Across the front of a steel switchgear cabinet, between the two doors and the fixed cover above them, runs a rail that the left door shuts against. Please design it; we build 150 cabinets a year, with one in each.

Heights are from the cabinet's underside, widths from its middle, depths from its front face. The corner posts' 3 mm lips end 520 mm either side, with their outer faces 25 mm back; the door's lip and the cover's flange close on that same plane. The doors end at 1706 mm and the cover starts at 1710 mm. Nobody should be able to see or reach in through that gap.

The left door's M6 latch screw arrives 15 mm right of the middle, 1692 mm up, and is used at every opening. Allow for someone leaning on the door: 100 N at mid-length.

The gap between doors and cover has to be backed, so the rail's face is 48 mm high, from 1682 to 1730 mm. It laps 24 mm behind the doors and 20 mm behind the cover. At 1040 mm long it butts against the posts' lips for welding, flush with them.

A flat strip would bend too easily. One 25 mm flange, turned inward along the top edge, raises the stiffness against a push on the door from 108 to about 6200 mm⁴, counting the angle's sideways give. With 100 N in the middle, and the ends taken as hinged, it bends 100 × 1040³ / (48 × 210,000 × 6200) = 1.8 mm. The door's lip bears about 36 mm below the fold, so the rail also twists. With a torsion constant of 610 mm⁴ that adds 100 × 36² × 1040 / (4 × 81,000 × 610) = 0.7 mm, which makes 2.5 mm at the latch. The welded ends reduce that.

Laser-cut and folded 3 mm S235 suits the quantity and welds to the posts. The latch hole is 8.7 mm, for a pressed-in nut, and lies 10 mm above the lower edge. With no flange at that edge, the press can reach it.

CAD program (OpenSCAD, mm):

```openscad
// Transom. The solid's heights start at its lower edge, 1682 mm above the cabinet's underside,
// and its depths at its outer face, 25 mm behind the cabinet's front.
// TRANSOM_Z and LATCH_Z are heights above the cabinet's underside.

$fn = 96;

WIDTH = 1168;
FRAME_T = 3;
SKIN_T = 2;
FRAME_X = WIDTH / 2 - SKIN_T;
POST_W = 62;
OPENING_X = FRAME_X - POST_W;
TRANSOM_Z = 1682;
TRANSOM_H = 48;
TRANSOM_D = 25;
LATCH_X = 15;
LATCH_Z = [37, 1692];
CLINCH_D = 8.7;
eps = 0.01;

function arc(centre, r, start, end) =
    let (n = $fn / 4)
    [for (i = [0:n]) let (a = start + (end - start) * i / n) centre + r * [cos(a), sin(a)]];

// The section of an angle of folded sheet, with its bend at the top left; the inside radius is t.
module folded(t, depth, height) {
    bend = [2 * t, height - 2 * t];
    polygon(concat(
        [[depth, height]],
        arc(bend, 2 * t, 90, 180),
        [[0, 0], [t, 0]],
        arc(bend, t, 180, 90),
        [[depth, height - t]]
    ));
}

difference() {
    translate([-OPENING_X, 0, 0])
        rotate([90, 0, 90])
            linear_extrude(height = 2 * OPENING_X)
                folded(FRAME_T, TRANSOM_D, TRANSOM_H);

    translate([LATCH_X, -eps, LATCH_Z[1] - TRANSOM_Z])
        rotate([-90, 0, 0])
            cylinder(d = CLINCH_D, h = FRAME_T + 2 * eps);
}
```
